Two equal trays, end to end, roof our air shower. Each forms 1,000 mm of ceiling and holds a lamp and cables.

Datum: centre of the ceiling face; x across the tunnel, y toward its middle, z up.

- Side cases: faces at x = ±750, tops at z = 100. Packers of nominally 2 mm fill each side. M6 bolts at y = 0 and ±330, z = 40; 44 mm grommet flanges at y = ±165, z = 40. Allow for site errors.
- Door frame, under y = -500 to -410: M5 threads at x = 0 and ±560, y = -455; cables in 20 mm grommets at x = ±150.
- Other tray: meets at y = 500, M6 bolts at x = ±200 and ±600, z = 40.
- Lamp: 110 x 600 mm, fitted from below, 51 high, 0.9 kg, screws at (±64, ±250).
- Screwed top cover: 1.496 x 0.992 x 0.0008 x 7,850 = 9.3 kg, and about 1 kg of ribs.
- Welded on inside, all of 1.0 mm sheet and 54 mm wide: two joists along y at x = ±100, 940 long and 16 high; four ribs along x at (±390, ±165), 520 long and 12 high, which the cables are tied to. Also two M6 earth studs at (±520, 240).

400 a year.

The ceiling has to span 1.5 m between the cases with only 100 mm of height, so the tray's own sides serve as its beams. The two joists keep the thin sheet between these sides flat. It is laser-cut and folded from 1.0 mm DC01 and powder-coated. It measures 1,496 x 1,000 x 100 mm, which leaves 2 mm for packers at each side and ends level with the cases.

The two sides that span the tunnel have 25 mm lips folded inward. These stiffen them and take the cover's ten screws. The side over the door runs the full width, so its corners are closed where they show.

Site errors are taken up by slots: 9 x 14 mm for the M6 bolts into the cases, which gives 1.5 mm of play up and down and 4 mm along the tunnel, and 7 x 11 mm over the door frame. The side holes match that play: they are 54 mm, as 44 + 2 x √(1.5² + 4²) = 52.5 mm. The cases' 44 mm grommet flanges are pushed in from inside the tray, and 46 mm holes would leave only 1 mm round them, so a tray that sits further off would bar them. The packers have the same slots and lie round the same flanges, so their designer is asked to widen their 46 mm holes to 54 mm too.

The lamp's opening is 112 x 602 mm, 1 mm larger than the lamp all round.

The part in build123d (millimetres):

```python
"""Roof tray."""

from build123d import *

WIDTH, LENGTH, HEIGHT = 2000, 2000, 2150
CASE = 250  # thickness of a side case
CHAMBER = WIDTH - 2 * CASE
CEILING = 2050
SHEET = 1.0
BEND = 3  # inside radius on the long panels and frames; small pieces are bent to one thickness
FLANGE = 25  # width of the lips that the cover is screwed to
CLEAR = {3: 3.4, 4: 4.5, 5: 5.5, 6: 6.6, 8: 9, 10: 12}  # clearance holes
PILOT = 3.2
GROMMET, SMALL_GROMMET = 40, 20  # cable holes, which the plugs pass
GROMMET_ROOM = GROMMET + 14  # passes a case's grommet flange of 44 wherever the side slots let the tray sit
PACKER_T = 2
SPAN = CHAMBER - 2 * PACKER_T  # over a door frame or roof tray


def grid(xs, ys):
    return [(x, y) for x in xs for y in ys]


def row(pitch, count, middle=0):
    return [middle + pitch * (k - (count - 1) / 2) for k in range(count)]


def border(size, counts=(2, 2), middle=(0, 0)):
    """Evenly spaced spots round a rectangle."""
    xs, ys = (row(s / (n - 1), n, m) for s, n, m in zip(size, counts, middle))
    return [(x, y) for x, y in grid(xs, ys) if x in (xs[0], xs[-1]) or y in (ys[0], ys[-1])]


def grown(size, by):
    return size[0] + 2 * by, size[1] + 2 * by


ROOF, ROOF_H = (SPAN, LENGTH / 2), HEIGHT - CEILING
ROOF_BOLT_Z = 40
ROOF_SLOT = (9, 14)
ROOF_SIDE_BOLTS, ROOF_JOINT_BOLTS = row(330, 3), row(400, 4)
ROOF_WAYS = SIGNAL_WAY, POWER_WAY = row(330, 2)  # where cables cross a tray, each kind on its own ribs
ROOF_SCREWS = grid(row(360, 5), row(ROOF[1] - 28, 2))
LIGHT = (110, 600)
LIGHT_RIM = 18
LIGHT_SCREWS = border((LIGHT[0] + LIGHT_RIM, 500))
FRAME_DEEP = 90
JAMB_SLOT = (7, 11)
HEAD_SCREW_XS, HEAD_CABLE_XS = row(560, 3), row(300, 2)
ROOF_HEAD_Y = (FRAME_DEEP - ROOF[1]) / 2
MIDDLE = [(0, 0)]


def folded(path, t, radii):
    """The section of a strip that is folded along path, with the metal on its left; radii: inside, one for all corners or one for each."""
    points = [Vector(p) for p in path]
    ways = [(b - a).normalized() for a, b in zip(points, points[1:])]
    lefts = [Vector(-w.Y, w.X) for w in ways]
    far = [p + (a + b) * (t / (1 + a.dot(b))) for p, a, b in zip(points, lefts[:1] + lefts, lefts + lefts[-1:])]
    turns_left = [a.cross(b).Z > 0 for a, b in zip(ways, ways[1:])]
    radii = radii if isinstance(radii, tuple) else [radii] * len(turns_left)
    with BuildSketch() as section:
        with BuildLine():
            FilletPolyline(points, radius=[r + t * left for r, left in zip(radii, turns_left)])
            FilletPolyline(far, radius=[r + t * (not left) for r, left in zip(radii, turns_left)])
            Line(points[0], far[0])
            Line(points[-1], far[-1])
        make_face()
    return section.sketch


def channel(wide, high, t, r, lip=0):
    path = [(-wide / 2, high), (-wide / 2, 0), (wide / 2, 0), (wide / 2, high)]
    return folded([(lip - wide / 2, high), *path, (wide / 2 - lip, high)] if lip else path, t, r)


def along_x(section, length):
    extrude(Plane.YZ * section, length / 2, both=True)


def along_y(section, length):
    extrude(Plane.XZ * section, length / 2, both=True)


def oblongs(size, spots, corner):
    with BuildSketch() as outline:
        with Locations(*spots):
            RectangleRounded(*size, corner) if corner else Rectangle(*size)
    return outline.sketch


def opening(size, spots=MIDDLE, corner=3, on=Plane.XY, reach=5):
    extrude(on * oblongs(size, spots, corner), reach, both=True, mode=Mode.SUBTRACT)


def holes(d, spots=MIDDLE, on=Plane.XY, reach=5):
    with Locations(*[on.location * Pos(*spot) for spot in spots]):
        Cylinder(d / 2, 2 * reach, mode=Mode.SUBTRACT)


def slots(size, spots, on=Plane.XY, reach=5):
    """Round-ended slots along the plane's y."""
    with BuildSketch(on) as outline:
        with Locations(*spots):
            SlotOverall(size[1], size[0], rotation=90)
    extrude(outline.sketch, reach, both=True, mode=Mode.SUBTRACT)


def side_plane(x):
    """A face across x, on which spots are (z, y)."""
    return Plane.ZY.offset(-x)


def level_plane(y):
    """A face across y, on which spots are (x, z)."""
    return Plane.XZ.offset(-y)


bend = BEND + SHEET
with BuildPart() as roof:
    along_x(channel(ROOF[1], ROOF_H, SHEET, BEND, FLANGE), ROOF[0] - 2 * bend)  # with lips for the cover
    along_y(channel(ROOF[0], ROOF_H, SHEET, BEND), ROOF[1] - 2 * bend)
    with Locations((0, (SHEET - ROOF[1]) / 2, ROOF_H / 2)):
        Box(ROOF[0] - SHEET, SHEET, ROOF_H - 2 * bend - SHEET)  # the face over the doors closes its corners
    for x in row(ROOF[0], 2):
        slots(ROOF_SLOT, grid([ROOF_BOLT_Z], ROOF_SIDE_BOLTS), side_plane(x))
        holes(GROMMET_ROOM, grid([ROOF_BOLT_Z], ROOF_WAYS), side_plane(x))
    holes(CLEAR[6], grid(ROOF_JOINT_BOLTS, [ROOF_BOLT_Z]), level_plane(ROOF[1] / 2))
    slots(JAMB_SLOT, grid(HEAD_SCREW_XS, [ROOF_HEAD_Y]))
    holes(SMALL_GROMMET, grid(HEAD_CABLE_XS, [ROOF_HEAD_Y]))
    opening(grown(LIGHT, 1), corner=1)
    holes(PILOT, LIGHT_SCREWS)
    holes(PILOT, ROOF_SCREWS, Plane.XY.offset(ROOF_H))

result = roof.part
```
